Eighteen loose copper fingers, nine above and nine below, bridge a fixed 60 × 20 mm copper bar and a matching blade that plugs in from the front. This part holds them in place, also when the blade is out. The datum is the centre of the bar's front face, which has M4 threads 18 mm to either side. The blade stops 7 mm in front of it. The fingers are 6.35 mm thick at 7 mm pitch, and each has a notch whose floor lies 15 mm from the bar's middle plane. Leaf springs press each row inward with 180 N from a 5 mm pin, 4 mm behind the datum and 29.5 mm above or below it. Everything fits a pocket 77 mm square. The bar carries 2000 A at 50 Hz. 18,000 cages a year.

At 18,000 a year a progressive tool pays, so the cage is one stamped U of 1.52 mm sheet. Austenitic stainless is chosen because ordinary steel this close to 2000 A of alternating current would heat magnetically.

- The web lies on the bar's end under two M4 screws. Web and screw heads take 4.6 mm of the 7 mm in front of the bar.
- The web is 28 mm high. Its edges stand 1 mm short of the finger notches, so the fingers float on the copper in service and rest on the cage only when the blade leaves.
- The sides are 63.2 mm apart inside. The finger row measures 8 × 7 + 6.35 = 62.35 mm, which leaves 0.4 mm at each end.
- Ears on the sides carry the two pins, 90 N at each hole. The holes are reamed to 4.98 mm in one jig, so the pins press in and stay parallel.

CAD program (CadQuery, mm):

```python
"""Cluster cage."""

import cadquery as cq

GA16 = 1.52
TIGHT = 0.02  # a dowel's seat is reamed so far under its size
CLEAR = {3: 3.4, 4: 4.5, 5: 5.5, 6: 6.6, 8: 9}  # clearance holes, ISO 273
BAR_W = 60
CAGE_SCREW_X = 18
CLUSTER_PIN = (4, 29.5)

x = BAR_W / 2 + 1.6 + GA16 / 2
inner, outer = x - GA16 / 2, x + GA16 / 2

inside = (
    cq.Workplane("XY")
    .box(2 * inner, 16, 28, centered=(True, False, True))
    .edges("|Z and <Y")
    .fillet(GA16)
)
p = (
    cq.Workplane("XY", origin=(0, -GA16, 0))
    .box(2 * outer, 16 + GA16, 28, centered=(True, False, True))
    .edges("|Z and <Y")
    .fillet(2 * GA16)
    .cut(inside)
)

ear = [(16, 24), (10, 35), (-2, 35), (-2, 22), (3, 18)]
for s in (-1, 1):
    ears = (
        cq.Workplane("YZ")
        .workplane(offset=s * x - GA16 / 2)
        .polyline(ear + [(y, -z) for y, z in ear[::-1]])
        .close()
        .extrude(GA16)
    )
    ears = ears.edges("|X").filter(lambda e: abs(e.Center().z) > 23).fillet(3)
    ears = ears.edges("|X").filter(lambda e: abs(abs(e.Center().z) - 22) < 0.1).fillet(2)
    p = p.union(ears)

pins = (
    cq.Workplane("YZ")
    .workplane(offset=-40)
    .pushPoints([CLUSTER_PIN, (CLUSTER_PIN[0], -CLUSTER_PIN[1])])
    .circle((5 - TIGHT) / 2)
    .extrude(80)
)
screws = (
    cq.Workplane("XZ")
    .pushPoints([(-CAGE_SCREW_X, 0), (CAGE_SCREW_X, 0)])
    .circle(CLEAR[4] / 2)
    .extrude(GA16)
)

result = p.cut(pins).cut(screws)
```
